- Carries one round distance sensor on the front wall of an orchard cart, so that sensor and panel come off together from outside.
- Datum: the sensor's axis, square to the upright wall.
- The sensor has an M30 thread, a head 62 mm across in front, and a nut 42 mm across its corners behind.
- The wall has a 56 mm hole on the datum and two M5 threads, 63 mm to the left and right of it.
- A foam seal lies between panel and wall. Spacers at both threads hold the gap at 2 mm.
- Room: 76 mm towards the cart's middle, where a post's foot begins; 89 mm outward; 64 up; 84 down.
- Rain, mud and washing, IP54; twigs brush past. 200 a year.

Only two screws hold this panel, both at the sensor's height, yet it must keep foam pressed well above and below them. That asks for a stiff sheet, so I choose 2 mm steel, which is three times as stiff as aluminium of the same thickness.

The plate is 144 × 124 mm. The width leaves 9 mm outside each screw centre and 4 mm to the post's foot. The height gives the foam a band of 34 mm above and below the wall's 56 mm hole.

The sensor's hole is 30.5 mm, an easy fit for M30, and the 62 mm head covers it. The nut clears the wall's hole by 7 mm all round, so the sensor stays clamped when the panel comes off.

It is a flat laser-cut piece with corners of R4, small enough to tumble, which takes the sharpness off every edge before painting.

CAD program (build123d, mm):

```python
"""Sensor panel."""

from build123d import *

CLEAR = {3: 3.4, 4: 4.5, 5: 5.5, 6: 6.6, 8: 9, 10: 11}  # clearance holes, ISO 273
SKIN_T = 2
PANEL_W = 144
PANEL_H = 124
PANEL_PITCH = 126
SENSOR_THREAD = 30

with BuildPart() as panel:
    with BuildSketch():
        RectangleRounded(PANEL_W, PANEL_H, 4)
        Circle(SENSOR_THREAD / 2 + 0.25, mode=Mode.SUBTRACT)
        with GridLocations(PANEL_PITCH, 0, 2, 1):
            Circle(CLEAR[5] / 2, mode=Mode.SUBTRACT)
    extrude(amount=SKIN_T)

result = panel.part
```
